- Carries the rider's foot load from pedal to axle on an exercise bike, one on each side: 40,000 a year.
- Datum: the axle's axis and the arm's inner face.
- At the axle, a 30 mm round steel hub is welded in. It runs from 3 mm inboard to 28 mm outboard of the face.
- At 175 mm, a 22 mm round boss for the pedal is welded in, flush with the face.
- At 142 mm, a 4.2 mm screw passes through from the inner side into a plastic cover disc.
- A 3 mm sheet cross for the disc's other screws is welded to the outer face, round the hub.
- The foot presses with up to 1,500 N, 116 mm outboard of the inner face, at every crank angle.
- Everything stays within 205 mm of the axis.
- Hidden behind the disc, in a dry room.

Because the foot presses far outboard, the arm is twisted as well as bent. Flat bar, 40 x 12 mm, resists both and needs only sawing and drilling. Nobody sees it, so a forged shape would gain nothing.

With the pedal at the bottom, the load bends the bar across its 12 mm: 1,500 x 0.11 = 165 N m. At the screw's hole, where 35.5 mm of width is left, that makes 194 MPa. With the arm level, bending gives 75 MPa beside the hub and twist about 105 MPa. S355 keeps a factor of 1.8 on the worst of these, where S235 would keep only 1.2.

The bar runs from 25 mm behind the axle to 195 mm, which leaves 9 to 10 mm of metal beyond hub and boss for the welds. The holes are 30, 22 and 4.5 mm. Zinc plating follows welding.

CAD program (OpenSCAD, mm):

```openscad
// Crank arm. The axle's axis is x = y = 0; z = 0 is the middle of the thickness, so the inner face is at z = -6.

$fn = 96;

CRANK = 175;
HUB_D = 30;
ARM = [40, 12];
ARM_FROM = -25;
ARM_TO = 195;
BOSS_D = 22;
DISC_SCREW_R = 142;

ARM_HOLES = [[HUB_D, 0], [BOSS_D, CRANK], [4.5, DISC_SCREW_R]];

difference() {
    translate([(ARM_FROM + ARM_TO) / 2, 0, 0])
        cube([ARM_TO - ARM_FROM, ARM[0], ARM[1]], center = true);

    for (hole = ARM_HOLES)
        translate([hole[1], 0, 0])
            cylinder(d = hole[0], h = 2 * ARM[1], center = true);
}
```
